- Sits in an aircraft's outer wing panel, just outboard of the latch that locks the panel on.
- Datum: inside of the lower skin below the joiner tube; forward and up are positive, in mm.
- Skins at the rib: inside chord 305, from +70 to −235, about 41 high. Glass tape lines the front 3.5% of the chord.
- Joiner: tube of 30, axis 20.8 up, passes through.
- Latch trough: ends on the inboard face, 36 wide, centred at −38, from 27 up to the upper skin. The latch pulls inboard with 300 N; another rib shares this.
- Leads: aileron cable of 4, which comes in near −104 and leaves near −84; compass cable of 3 at (−29, 8).
- The outer spar starts 8 outboard of the trough's end.
- 160 a year, both sides.

The rib closes the open end of the latch trough, steadies the joiner and holds the skins' shape where the latch pulls. I laser-cut it from 6 mm birch plywood, since trough, tube and skins are all glued to its faces and edges; 2 mm remain before the spar. It is flat and has only through cuts, so one part turned over serves both wings.

The joiner's hole is 30.2 mm, which leaves 0.1 mm for glue. There is no opening behind the trough: the rib is its end wall.

The aileron's cable gets a slot of 70 × 14 centred at −104, so it can change course here without a tight bend. At least about 5 mm of wood stays above it. The compass cable has its own 8 mm hole, well clear of the joiner.

In front the outline stops 1 mm behind the glass tape, so the rib does not ride up on it. At the rear it ends 18 mm before the trailing edge.

CAD program (CadQuery, mm):

```python
"""Latch rib."""

import math
from itertools import accumulate
import cadquery as cq

UP, DOWN = 1, -1
GLUE = 0.1  # bond line
WING_TOP = ((0, 4), (1.25, 6.3), (2.5, 7.5), (5, 9.1), (10, 11.1), (15, 12.3), (20, 13.1), (30, 13.5), (40, 13.2), (50, 12.1), (58, 10.8), (66, 9))
WING_BOTTOM = ((0, 4), (1.25, 2.2), (2.5, 1.7), (5, 1.1), (10, 0.5), (15, 0.2), (20, 0.05), (28, 0))
JOINT_X, TIP_X = 750, 2080
JOINT_LE, TIP_LE, ROOT_TE, TIP_TE = 76, -32, -236, -212
SPAR_Z = 20.8
JOINER_D = 30
JOINT_RIB = 6
NOSE_TAPE_AT = 0.035
AILERON_LEAD_Y = -104
POCKET_X = (717, 818)
COMPASS_WAY = (-29, 8)
LEAD_HOLE = 8
WING_FOIL = {UP: WING_TOP, DOWN: WING_BOTTOM}


def flat_slope(foil, way):
    u, v = foil[way][-1]
    return v / (100 - u)


def flat_point(foil, way, ahead, wall):
    """A point of the straight rear flank, so far ahead of the trailing edge and wall outside the mould line."""
    slope = flat_slope(foil, way)
    return cq.Vector(ahead, slope * ahead + way * wall * math.hypot(1, slope))


def flank(foil, way, chord, wall, ahead):
    """One side of a section: a curve from the nose, then a straight that ends so far ahead of the trailing edge."""
    points = [cq.Vector(chord * (1 - u / 100), chord * v / 100) for u, v in foil[way]]
    run = [0, *accumulate((b - a).Length / chord for a, b in zip(points, points[1:]))]
    ends = [cq.Vector(0, way) * chord, cq.Vector(-1, -flat_slope(foil, way)).normalized() * chord]
    line = cq.Edge.makeSpline(points, tangents=ends, parameters=run, scale=False)
    if wall:
        ways = [line.tangentAt(p, mode="length") for p in points and run]
        points = [p + cq.Vector(t.y, -t.x) * way * wall for p, t in zip(points, ways)]
        points[0] += cq.Vector(0, wall * foil[way][0][1] / 100)
        line = cq.Edge.makeSpline(points, tangents=ends, parameters=run, scale=False)
    return [line, cq.Edge.makeLine(points[-1], flat_point(foil, way, ahead, wall))]


def foil_outline(foil, chord, wall, ahead):
    tail_end = cq.Edge.makeLine(flat_point(foil, UP, ahead, wall), flat_point(foil, DOWN, ahead, wall))
    return cq.Wire.assembleEdges(
        [*flank(foil, UP, chord, wall, ahead), tail_end, *flank(foil, DOWN, chord, wall, ahead)[::-1]]
    )


def station(x):
    """Trailing edge and chord at x."""
    t = (x - JOINT_X) / (TIP_X - JOINT_X)
    nose = JOINT_LE + t * (TIP_LE - JOINT_LE)
    tail = ROOT_TE + t * (TIP_TE - ROOT_TE)
    return tail, nose - tail


def rib_blank(x, wall=-GLUE, ahead=18):
    """The room inside the skins at x, with X along the aircraft's y, cut off behind the tape in the leading edge."""
    tail, chord = station(x)
    nose = (
        cq.Workplane("XY", origin=(tail + chord * (1 - NOSE_TAPE_AT) - 1, 0, 0))
        .box(chord, chord, chord, centered=(False, True, True))
    )
    return (
        cq.Workplane("XY")
        .add(foil_outline(WING_FOIL, chord, wall, ahead))
        .toPending()
        .extrude(JOINT_RIB)
        .translate((tail, 0, 0))
        .cut(nose)
    )


joiner_hole = cq.Workplane("XY").center(0, SPAR_Z).circle(JOINER_D / 2 + GLUE).extrude(JOINT_RIB)
aileron_slot = cq.Workplane("XY").center(AILERON_LEAD_Y, 15).slot2D(70, 14).extrude(JOINT_RIB)
compass_hole = cq.Workplane("XY").center(*COMPASS_WAY).circle(LEAD_HOLE / 2).extrude(JOINT_RIB)

rib = rib_blank(POCKET_X[1] + JOINT_RIB).cut(joiner_hole).cut(aileron_slot).cut(compass_hole)

result = rib
```
